- Links the two hinges of a prosthetic thumb: it swings on the palm's pivot and carries the thumb's own axis.
- Datum: the pivot's axis (Z), at the top of its worm wheel's hub. X runs toward the thumb; mm.
- Pivot: 3.96 shaft with a flat. A bush flange lies at Z 9.1.
- Thumb axis: along Y at X 30.4, Z 18; also a 3.96 flatted shaft, which must not turn in this part.
- On that shaft a worm wheel, 13 across its teeth, and its hub fill Y −0.6 to 11. The thumb's ears close in at Y −5.15 and 11.15.
- A post on the palm meets this part's side at Y 5, X 11.5 to 15, Z 7.5 to 12, and ends its swing.
- Spread wide, the thumb lands on this part's lower edge at Y −5 to −0.6, X 22.4 to 27, Z 9 to 11.2, and stops there.
- Loads: 0.95 N m about either axis; 15 N at the thumb's tip, 63.5 from its axis.
- 20 a year.

Two crossed shafts have to stay square to each other and be clamped hard, in little room. That calls for metal, and 6061-T6 is light and mills quickly at 20 a year.

The part is a 10 mm thick plate with a cranked outline, milled from one side, with its holes drilled in a jig. The boss is 9 mm high and fits between hub and bush flange with 0.1 to spare. Toward the thumb the plate steps down to a 4.4 mm tine, which leaves the wheel its place between the ears.

The crank's neck, about 5.4 × 4.4 mm, is the weakest section. The tip force acts some 76 mm away and bends it most from the side, across the 4.4 mm: 15 × 76 = 1,140 N mm on 17.5 mm³ is 65 MPa, against a yield of about 276.

An M3 set screw over each bore presses on the shaft's flat, so both shafts turn with the mount and can be taken out again. The thick part's flat side lands on the palm's post.

The part in CadQuery (millimetres):

```python
"""Thumb mount. Z 38 here is the brief's Z 0; X and Y are the same."""

import cadquery as cq

BORE = 4
THUMB_ROOT = (30.4, 3, 56)
MOUNT_HALF, TINE_T, MOUNT_BOSS, MOUNT_STEP, MOUNT_SCREW_Z = 5, 4.4, (38, 47), 18.4, 42.5
MOUNT_OUTLINE = [(-5, 38, 1), (6, 38, 3.5), (10, 35.5, 3), (19.5, 35.5, 4), (20.4, 46, 3.5), (35, 53.2, 4.5), (35, 60.6, 3), (25.4, 60.6, 4), (18.4, 50.4, 3.5),
                 (11, 50.4, 3), (6, 47, 3.5), (-5, 47, 1)]


def slab(profile, half):
    """A side profile, extruded both ways from Y 0; the third number rounds that corner."""
    body = cq.Workplane("XZ").polyline([(x, z) for x, z, _ in profile]).close().extrude(half, both=True)
    for x, z, r in profile:
        body = body.edges("|Y").edges(cq.selectors.NearestToPointSelector((x, 0, z))).fillet(r)
    return body


x, _, z = THUMB_ROOT
tine = TINE_T / 2 - MOUNT_HALF

step = cq.Workplane("XY", origin=(MOUNT_STEP, TINE_T - MOUNT_HALF, 30)).box(
    40 - MOUNT_STEP, 2 * MOUNT_HALF - TINE_T, 35, centered=False
)
bore = cq.Workplane("XY", origin=(0, 0, MOUNT_BOSS[0])).circle(BORE / 2).extrude(MOUNT_BOSS[1] - MOUNT_BOSS[0])
cross_bore = cq.Workplane("XZ").center(x, z).circle(BORE / 2).extrude(MOUNT_HALF, both=True)
boss_screw = cq.Workplane("XZ").center(0, MOUNT_SCREW_Z).circle(3 / 2).extrude(-MOUNT_HALF)
tine_screw = cq.Workplane("XY", origin=(x, tine, z)).circle(3 / 2).extrude(6)

result = (
    slab(MOUNT_OUTLINE, MOUNT_HALF)
    .cut(step)
    .cut(bore)
    .cut(cross_bore)
    .cut(boss_screw)
    .cut(tine_screw)
)
```
